Above the outlet of a ball feeder, something must keep the upper layers of 40 mm balls out while single balls leave beneath it. Seen from the vertical rotor axis, the balls' centres run at a radius of 51.5 mm, and a tangent duct, about 42 mm wide, leads them to a mouth 110 mm ahead. The tops of balls and rotor lie at 92 to 92.6 mm; the duct's walls end at 94 mm. Two screw bosses of the feeder floor, also 94 mm high, stand at a radius of 77 mm, at 175° and 300°. The duct leaves the balls' circle at 211° and slants to its mouth at 270°; seen from above, the rotor turns anticlockwise. Two springs on the rotor sweep a circle of 25 mm radius. The load is part of a 5 N heap of balls that slides over it. The yearly need is 20,000, for indoor use.

A flat plate is enough, because the feeder's walls hold it up and the balls right above it weigh under 1 N. It is moulded in ABS, 2 mm thick.

Lying on the walls at 94 mm, it clears the largest ball below by 1.4 mm. Its plan is a sector from 171° to 304°, which covers both screw bosses and the outlet, with a straight tongue over the duct as far as the mouth. As the duct slants, a corner of it beside the tongue stays open, but no more than a 14 mm circle fits in there, so no ball gets through. The inner edge is at 26.5 mm, 1.5 mm outside the springs' path.

The rotor carries balls of the next layer against the edge at 171°, and a sharp one would catch them. Top and bottom edges are rounded by 0.8 mm, so the balls ride up and over. Two plain 3.2 mm holes take the screws.

The part in FreeCAD (millimetres):

```python
"""Feeder hood. Roofs the outlet and the duct, so that one ball leaves at a time; the balls above ride over its rounded edge."""

import math
import FreeCAD as App
import Part
from FreeCAD import Vector

WAY = 21.3  # half the width of the ball's way: close, so that the pushed queue can't zigzag and lock
WALL = 2
CLEAR_D = 3.2
FEED_Y = 114
PAN_TOP = 94
PAN_WALL = 2.2
PAN_FRONT = 4 - FEED_Y
ORBIT_R = 51.5
DUCT_OFFSET = WAY - 0.4 + PAN_WALL / 2  # from the middle of the duct's mouth to the middle of its wall
HOOD_RING, HOOD_ANGLES, HOOD_INNER_R, HOOD_EDGE_R = 77, (175, 300), 26.5, 0.8


def polar(radius, angle):
    return Vector(radius * math.cos(math.radians(angle)), radius * math.sin(math.radians(angle)), PAN_TOP)


first, last, outer = HOOD_ANGLES[0] - 4, HOOD_ANGLES[1] + 4, HOOD_RING + 3.5
middle = (first + last) / 2
inner = Part.Arc(polar(HOOD_INNER_R, last), polar(HOOD_INNER_R, middle), polar(HOOD_INNER_R, first))
rim = Part.Arc(polar(outer, first), polar(outer, middle), polar(outer, last))
plan = Part.Wire([
    rim.toShape(),
    Part.LineSegment(polar(outer, last), polar(HOOD_INNER_R, last)).toShape(),
    inner.toShape(),
    Part.LineSegment(polar(HOOD_INNER_R, first), polar(outer, first)).toShape(),
])
hood = Part.Face(plan).extrude(Vector(0, 0, WALL))
duct = Part.makeBox(2 * DUCT_OFFSET, -ORBIT_R - PAN_FRONT, WALL, Vector(-DUCT_OFFSET, PAN_FRONT, PAN_TOP))
hood = hood.fuse(duct).removeSplitter()

# the upright edges are the corners of the plan
mid_z = PAN_TOP + WALL / 2
hood = hood.makeFillet(2, [e for e in hood.Edges if abs(e.CenterOfMass.z - mid_z) < 0.01])
# the outlines of the bottom and the top
hood = hood.makeFillet(HOOD_EDGE_R, [e for e in hood.Edges if abs(e.CenterOfMass.z - mid_z) > WALL / 2 - 0.01])
for a in HOOD_ANGLES:
    hood = hood.cut(Part.makeCylinder(CLEAR_D / 2, WALL, polar(HOOD_RING, a)))

result = hood
Part.show(result)
```
